A pinion shaft sits in a 28 mm bore and has to be drawn down against its shoulder and kept there. An M8 cap screw does the pulling, tightened to 10 N·m. What's missing is the piece that passes the screw's force to the bore. A DIN 472 circlip, 28 × 1.2, is already in its groove, and the shaft's end lies above it. The screw comes from below, with a 13 mm head, 8 mm high.

The bore runs on for 17.8 mm below the circlip, and nothing may stick out of it. The piece must come out by hand when the pinion is changed. 400 are needed a year.

The piece bears upward on the circlip near its rim while the screw head presses near its middle, so it works as a small plate in bending. 10 N·m on an M8 gives about 6 kN. At 5 mm thick the section beside the hole sees roughly 190 MPa, which C45 takes easily. At 3 mm it would be over 500 and the plate would dish.

The diameter is 27.5 mm. That leaves 0.25 mm all round in the bore, so it drops out freely, yet it reaches well under the circlip. The hole is 9 mm for the M8. With the screw head the stack is 13 mm high and stays 4.8 mm inside the bore.

It is turned from bar, with the outer edge chamfered on the screw head's side, then tumbled and blackened.

CAD program (FreeCAD, mm):

```python
"""Retaining washer."""

import FreeCAD as App
import Part
from FreeCAD import Vector

CLEAR = {3: 3.4, 4: 4.5, 5: 5.5, 6: 6.6, 8: 9, 10: 11}
LEAD_IN = 0.5
WASHER_D = 27.5
WASHER_T = 5

washer = Part.makeCylinder(WASHER_D / 2, WASHER_T)
washer = washer.makeChamfer(LEAD_IN, [e for e in washer.Edges if e.BoundBox.ZMax < WASHER_T / 2])
washer = washer.cut(Part.makeCylinder(CLEAR[8] / 2, WASHER_T + 2, Vector(0, 0, -1)))

result = washer
Part.show(result)
```
